Every user of a measuring eyepiece focuses its ocular by screwing it in or out, and this part joins that ocular to the box. The box's front wall is 4 mm thick with an M20 x 0.75 thread through it, and slides move right behind it. The ocular has an M16 x 0.75 thread, 8.5 mm long, and a 32 mm body, whose shoulder stands 7.5 mm in front of the wall in mid-position; in use it goes out from there by up to 2.5 mm. It must stop after going in by 2.5 mm, and turn smoothly in damping grease. The need is 400 a year.

A greased fine thread that is turned by hand all day suits brass, as the ocular is likely to be aluminium. The collar is turned from C360, tumbled and painted black outside its threads.

Its M20 stem is 3.8 mm long and so ends 0.2 mm short of the slides. The M16 thread runs through stem and collar, 8.8 mm in all. The ocular's thread engages 6 mm of it in mid-position, and 3.5 mm when it is 2.5 mm out; that is still more than four turns, enough to guide so light a part. At the stem's relief groove 1.5 mm of wall remain between the two threads.

In front, a counterbore of 32.2 mm takes the ocular's body with 0.1 mm of play all round. Its floor lies 5 mm from the wall and stops the shoulder after 2.5 mm. The rim is 36 mm across and knurled, so that the collar can be screwed tight by hand. Thread lock on the M20 thread keeps it from coming loose when the ocular is screwed out.

The model, in build123d:

```python
"""Ocular collar. The ocular screws in and out of it in damping grease, and stops on its floor. z runs toward the eye, and the outside of the box's front wall is at z = 19."""

import math
from build123d import *

BOX_D = 19
BOX_FRONT = 4
ROOM_TOP = BOX_D - BOX_FRONT
BOX_THREAD = (20, 0.75)
OCULAR_COLLAR = 36
OCULAR_COLLAR_END = 27
OCULAR_D = 32
DIOPTRE_THREAD = (16, 0.75)
OCULAR_FLOOR = 24
OCULAR_PLAY = 0.1
LOW = (Align.CENTER, Align.CENTER, Align.MIN)


def outline(points):
    """A sketch through corners (u, v), or (u, v, radius) where they are rounded."""
    with BuildSketch() as sketch:
        Polygon(*[p[:2] for p in points], align=None)
        for u, v, radius in (p for p in points if len(p) > 2 and p[2]):
            fillet(sketch.vertices().sort_by_distance((u, v, 0))[0], radius)
    return sketch.sketch


def turned(profile):
    """Adds a profile of (r, z) corners, revolved about z."""
    revolve(Plane.XZ * outline(profile), Axis.Z)


def relief(pitch):
    """The width of the groove that ends a thread."""
    return max(1.6 * pitch, 1.2)


def threaded(d, pitch, shoulder, end):
    """The (r, z) corners of a thread, from its relief at a shoulder to its chamfered end."""
    way, root = math.copysign(1, end - shoulder), d / 2 - 0.7 * pitch
    start = shoulder + way * relief(pitch)
    return [(root, shoulder), (root, start), (d / 2, start), (d / 2, end - 0.7 * way * pitch), (root, end)]


def ticks(radius, z0, z1, count, width=0.3, depth=0.2, start=0.0):
    """Lines along z, engraved in a cylinder."""
    with Locations((0, 0, z0)), PolarLocations(radius, count, start):
        Box(2 * depth, width, z1 - z0, align=LOW, mode=Mode.SUBTRACT)


r, bore, mouth, foot = OCULAR_COLLAR / 2, DIOPTRE_THREAD[0] / 2, OCULAR_D / 2 + OCULAR_PLAY, ROOM_TOP + 0.2
with BuildPart() as part:
    turned([(bore, foot), *threaded(*BOX_THREAD, BOX_D, foot)[::-1], (r, BOX_D), (r, OCULAR_COLLAR_END - 0.5), (r - 0.5, OCULAR_COLLAR_END),
            (mouth, OCULAR_COLLAR_END), (mouth, OCULAR_FLOOR), (bore, OCULAR_FLOOR)])
    ticks(r, BOX_D, OCULAR_COLLAR_END, 60, 0.8, 0.3)  # knurl

result = part.part
```
